Three legs hold a 340 °C hotplate above a cool housing, and each should pass as little heat as it can. Measured from the top of the housing's 3 mm deck, the plate's boss, with an M4 thread, faces down at 15 mm; a pan to be carried has its seat at 6.5 mm, 14 across, with a slot 8.3 wide. A silicone grommet of 7.8 mm bore sits in the deck, its flanges 3.9 thick when free, and wants 0.4 mm of squeeze on each side; the pan presses on it at 3.5 mm. Each leg bears 85 N downward and about 50 N sideways at the grommet as the plate grows. That makes 45,000 legs a year.

Steatite insulates, stands 340 °C and doesn't creep under a tight screw. Dry-pressing and firing suits 45,000 small round parts.

The leg is a sleeve 8 mm across with a 4.3 mm bore, for an M4 screw from below, with a conical spring washer under its head and then a large washer. When hot, the stainless screw grows about 0.04 mm more than the steatite; the spring washer takes that up and keeps the leg tight. It fills the 7.8 mm grommet with a light stretch, so it seals, and it slides in the pan's 8.3 mm slot. An 11 mm flange, 2 mm thick, sits on the pan's seat.

The length below the flange sets the squeeze. The lower grommet flange must end at 3.5 mm under the deck, which puts the foot at −6.5 mm, 13 mm below the seat. The screw is then tightened against ceramic, and the washer squeezes the rubber only as far as the leg allows. The whole leg is 21.5 mm long.

Sideways, 50 N acts 16.5 mm below the boss on a section modulus of 46 mm³: 18 MPa, low for steatite. Small chamfers protect the ends from chipping.

CAD program (build123d, mm):

```python
"""Spacer. A steatite leg, screwed tight to the plate's boss; its length below the flange sets the squeeze of the grommet.

z = 0 lies 59.5 mm below the top of the deck."""

from build123d import *

DECK_Z = 59.5
DECK_T = 3
PAN_Z = 63
PAN_WALL = 2
SEAT_H = 1
RIB_Z = 74.5
SPACER_D = 8
FLANGE_D = 11
FLANGE_T = 2
SEAT_Z = PAN_Z + PAN_WALL + SEAT_H
FOOT_Z = DECK_Z - DECK_T - (PAN_Z - DECK_Z)
ON_FLOOR = (Align.CENTER, Align.CENTER, Align.MIN)

with BuildPart() as spacer:
    with Locations((0, 0, FOOT_Z)):
        Cylinder(SPACER_D / 2, RIB_Z - FOOT_Z, align=ON_FLOOR)
    chamfer(spacer.edges().filter_by(GeomType.CIRCLE), 0.2)
    with Locations((0, 0, SEAT_Z)):
        Cylinder(FLANGE_D / 2, FLANGE_T, align=ON_FLOOR)
    Hole(4.3 / 2, RIB_Z)

result = spacer.part
```
